The middle section of a model-car servo, clamped between a gear deck and a bottom cover. Datum: centre of the 40 × 20 mm footprint (1.8 mm corners), underside z = 0, top z = 21.
- Each end face meets a seal ring lying 0.36 to 1.1 mm in from the outside, and takes a locating lip 0.9 mm deep, set in 1.25 mm. The deck's is a solid plate, cut away at each M1.6 screw over 5.4 mm along x and in to y = ±6.3.
- Motor: 17 mm can, x = 9.7, z 2.1 to 20.1, giving off a steady 1.1 W.
- Potentiometer: 10 mm body, lugs 16.8 mm across y, x = -10.3, z 11 to 17.
- Circuit board: 36.8 × 16.8 mm, top at z = 1.9, fitted from below.
- Four 2 mm screws pass through at (±17.4, ±7.4).
- Two M1.6 screws at (-4.3, ±8.1) end here, tips at z = 17.55.
- Lead grommet at the -x end: opening 6 mm wide, up to z = 5.2.
- Outdoors, up to 60 °C. 20,000 a year.

The motor's heat decides the material: aluminium carries it round the whole outside, where a plastic would keep it beside the can. Everything inside runs straight from end to end, so the piece is a length of 6063 extrusion, and the volume pays for the die. It is sawn, milled and anodised.

The section holds a cradle for the motor, bored to 17.1 mm so that only 0.05 mm of air a side parts it from the can. The cradle's wall is 1.2 mm. Each corner has a 2.6 mm channel for a long screw. Two 3.4 mm ribs take the M1.6 threads, tapped 4.1 mm deep for 3.45 mm of screw.

The rebates at both ends leave a rim 1.2 mm wide, so the seal ring bears on metal over its full width, except at the grommet's notch. The lower rebate is 4.5 mm deep, which also clears the ribs away from the board.

CAD program (build123d, mm):

```python
"""Middle case. Here z is 2 more than in the brief: the underside is at 2, the top at 23."""

from collections import namedtuple
from functools import cache
from math import acos, asin, cos, degrees
from build123d import *

LENGTH, WIDTH, CORNER = 40, 20, 1.8
CASE_Z0 = 2
CASE_Z1 = 23
CASE_SCREW_X = 17.4
CASE_SCREW_Y = 7.4
TOP_SCREW_X = -4.3
TOP_SCREW_Y = 8.1
TOP_SCREWS = [(TOP_SCREW_X, j * TOP_SCREW_Y) for j in (-1, 1)]
Gear = namedtuple("Gear", "module teeth shift topping", defaults=[0])  # shift and topping in modules
MOTOR_PINION, LOWER_WHEEL = Gear(0.3, 10, 0.4, 0.05), Gear(0.3, 50, -0.4)
TOP_PINION, OUTPUT_GEAR = Gear(0.5, 12, 0.3), Gear(0.5, 32, -0.3)
OUTPUT_X = -10.3
MIDDLE_X = OUTPUT_X + TOP_PINION.module * (TOP_PINION.teeth + OUTPUT_GEAR.teeth) / 2
MOTOR_X = MIDDLE_X + MOTOR_PINION.module * (MOTOR_PINION.teeth + LOWER_WHEEL.teeth) / 2
CASE_WALL, REBATE_WALL, TOP_REBATE, BOTTOM_REBATE = 1.3, 1.2, 1, 4.5
CRADLE_BORE, CRADLE_STOCK, CRADLE_WALL, HORN_D = 17.1, 0.15, 1.2, 1.2
SCREW_RIB_D, TOP_THREAD, TOP_TAP_DEPTH, TOP_DRILL_D, TOP_DRILL_DEPTH = 3.4, 1.6, 4.1, 1.25, 5
NOTCH_WIDTH, NOTCH_Z = 6, 7.2
UP = (Align.CENTER, Align.CENTER, Align.MIN)


def level(z):
    return Plane.XY.offset(z)


def footprint(inset=0, corner=None):
    """The case's outline, set in by inset."""
    with BuildSketch(mode=Mode.PRIVATE) as outline:
        RectangleRounded(LENGTH - 2 * inset, WIDTH - 2 * inset, corner or CORNER - inset)
    return outline.sketch


def round_screws(inset):
    """The case's outline, set in by inset, its corners round the case screws."""
    return footprint(inset, WIDTH / 2 - CASE_SCREW_Y - inset)


def pegs(places, d, z0, z1, taper=0):
    """Cylinders, d across at z0; a taper narrows them toward z1."""
    with BuildPart(mode=Mode.PRIVATE) as made:
        with BuildSketch(level(z0)):
            with Locations(*places):
                Circle(d / 2)
        extrude(amount=z1 - z0, taper=taper)
    return made.part


def rebate_outline(play=0):
    """The pilot in each end of the middle case."""
    return round_screws(REBATE_WALL + play)


def top_rebate_outline():
    with BuildSketch(mode=Mode.PRIVATE) as outline:
        add(rebate_outline())
        with Locations(*TOP_SCREWS):
            Circle(SCREW_RIB_D / 2 - 0.1, mode=Mode.SUBTRACT)
        fillet(outline.vertices().filter_by_position(Axis.X, TOP_SCREW_X - 2, TOP_SCREW_X + 2).filter_by(lambda v: abs(v.Y) > TOP_SCREW_Y + 0.1), 1.1)
    return outline.sketch


@cache
def case_section():
    """The extruded section: a tube with a cradle for the motor, two screw ribs and a channel in each corner."""
    channel = WIDTH / 2 - CASE_WALL - CASE_SCREW_Y
    end, side, root = LENGTH / 2 - CASE_WALL, WIDTH / 2 - CASE_WALL, WIDTH / 2 - CASE_WALL - TOP_SCREW_Y
    bore, cradle = CRADLE_BORE / 2 - CRADLE_STOCK, CRADLE_BORE / 2 + CRADLE_WALL
    wedge = asin((side - root) / (cradle + root))
    horn = acos((CASE_SCREW_X - channel - HORN_D / 2 - MOTOR_X) / (bore + HORN_D / 2))
    with BuildSketch(mode=Mode.PRIVATE) as section:
        add(footprint())
        with BuildLine():  # the room of potentiometer and board
            pen = Line((-end, 0), (-end, CASE_SCREW_Y))
            pen = JernArc(pen @ 1, pen % 1, channel, -180)
            pen = JernArc(pen @ 1, pen % 1, HORN_D / 2, 180)
            pen = JernArc(pen @ 1, pen % 1, channel, -90)
            pen = Line(pen @ 1, (TOP_SCREW_X - SCREW_RIB_D / 2 - root, side))
            pen = JernArc(pen @ 1, pen % 1, root, -90)
            pen = JernArc(pen @ 1, pen % 1, SCREW_RIB_D / 2, 180)
            pen = JernArc(pen @ 1, pen % 1, root, -90)
            pen = Line(pen @ 1, (MOTOR_X - (cradle + root) * cos(wedge), side))
            pen = JernArc(pen @ 1, pen % 1, root, -90 - degrees(wedge))
            JernArc(pen @ 1, pen % 1, cradle, degrees(wedge))
            mirror(about=Plane.XZ)
        make_face(mode=Mode.SUBTRACT)
        with BuildLine():  # the motor's room
            pen = JernArc((MOTOR_X - bore, 0), (0, 1), bore, degrees(horn) - 180)
            pen = JernArc(pen @ 1, pen % 1, HORN_D / 2, 180 - degrees(horn))
            pen = Line(pen @ 1, (CASE_SCREW_X - channel, CASE_SCREW_Y))
            pen = JernArc(pen @ 1, pen % 1, channel, -180)
            Line(pen @ 1, (end, 0))
            mirror(about=Plane.XZ)
        make_face(mode=Mode.SUBTRACT)
    return section.sketch


with BuildPart() as case:
    with BuildSketch(level(CASE_Z0)):
        add(case_section())
    extrude(amount=CASE_Z1 - CASE_Z0)
    # Rebates for the deck and for the board, the motor's seat and the notch for the grommet
    with BuildSketch(level(CASE_Z1)):
        add(top_rebate_outline())
    extrude(amount=-TOP_REBATE, mode=Mode.SUBTRACT)
    with BuildSketch(level(CASE_Z0)):
        add(rebate_outline())
    extrude(amount=BOTTOM_REBATE, mode=Mode.SUBTRACT)
    add(pegs([(MOTOR_X, 0)], CRADLE_BORE, CASE_Z0, CASE_Z1), mode=Mode.SUBTRACT)
    with Locations((-LENGTH / 2, 0, CASE_Z0)):
        Box(4 * CASE_WALL, NOTCH_WIDTH, NOTCH_Z - CASE_Z0, align=UP, mode=Mode.SUBTRACT)
    with Locations(*[(x, y, CASE_Z1) for x, y in TOP_SCREWS]):
        Hole(TOP_THREAD / 2, TOP_TAP_DEPTH)
        Hole(TOP_DRILL_D / 2, TOP_DRILL_DEPTH)

result = case.part
```
